- Purpose: closes one of the two filler necks of a drone's spray tank, and lets air in as the tank empties at up to 2 L/min.
- Neck: external thread M38 x 4 from rim to foot, 19 mm high above the tank's flat top, bore 28 mm.
- Gasket: flat ring 38 x 28 mm, 2 mm thick, 1.6 mm when closed. It should stay in the cap.
- Room: the nearest part, a clamp on the landing gear, is 37 mm from the neck's axis.
- Use: opened and closed by wet hands several times a day; off in fewer than three turns.
- Surroundings: water-based chemicals, sun, rinsing.
- 800 are needed each year.

Few turns and a long thread pull against each other, so I shorten the thread instead of the skirt. Only 6 mm is threaded. Below it the skirt opens to 46 mm and slides freely over the neck. Closed, the lowest thread lies 9.4 mm below the neck's rim, so the cap is off after 9.4 / 4 = 2.35 turns.

Above the thread a 38.6 mm recess, 5 mm deep, houses the gasket and gives the threading tool its run-out.

The cap is HDPE, turned from bar; 800 a year doesn't ask for a mould. It is 52 mm across for grip, which leaves 11 mm to the clamp. Smooth, wet HDPE slips in the hand, so twelve grooves are milled along the whole outside, 4 mm wide and 1 mm deep. They leave 2 mm of the skirt's 3 mm wall. The 18 mm skirt stops 2.6 mm above the tank. The top is 3 mm thick with a 3 mm rounded edge.

One 1 mm vent in each of two caps passes 2 L/min of air at about 21 m/s, for less than 10 mbar of suction. It can weep if a full tank is tipped.

CAD program (FreeCAD, mm):

```python
"""Filler cap. z counts from the gasket's seat."""

import FreeCAD as App
import Part
from FreeCAD import Vector

NECK_D = 38
CAP_D, CAP_LEN, CAP_T, CAP_RELIEF, CAP_EDGE, VENT_D = 52, 21, 3, 5, 3, 1
CAP_THREAD, CAP_SKIRT_D = 6, 46                                              # off in under two and a half turns
CAP_GROOVES, CAP_GROOVE_W, CAP_GROOVE_DEPTH = 12, 4, 1                       # grip for wet hands
Z = Vector(0, 0, 1)


def rod(at, along, d, length):
    return Part.makeCylinder(d / 2, length, Vector(*at), along)


CAP_RELIEF_D = NECK_D + 0.6

cap = rod((0, 0, CAP_T), -Z, CAP_D, CAP_LEN)
cap = cap.makeFillet(CAP_EDGE, [e for e in cap.Edges if e.CenterOfMass.z > CAP_T - 0.001])
cap = cap.cut(rod((0, 0, 0), -Z, NECK_D, CAP_LEN))
cap = cap.cut(rod((0, 0, 0), -Z, CAP_RELIEF_D, CAP_RELIEF))
cap = cap.cut(rod((0, 0, -CAP_RELIEF - CAP_THREAD), -Z, CAP_SKIRT_D, CAP_LEN))
cap = cap.cut(rod((0, 0, 0), Z, VENT_D, CAP_T))
groove = Part.makeBox(2 * CAP_GROOVE_DEPTH, CAP_GROOVE_W, 2 * CAP_LEN,
                      Vector(CAP_D / 2 - CAP_GROOVE_DEPTH, -CAP_GROOVE_W / 2, -CAP_LEN))
cap = cap.cut([groove.rotated(Vector(0, 0, 0), Z, i * 360 / CAP_GROOVES) for i in range(CAP_GROOVES)])

result = cap.removeSplitter()
Part.show(result)
```
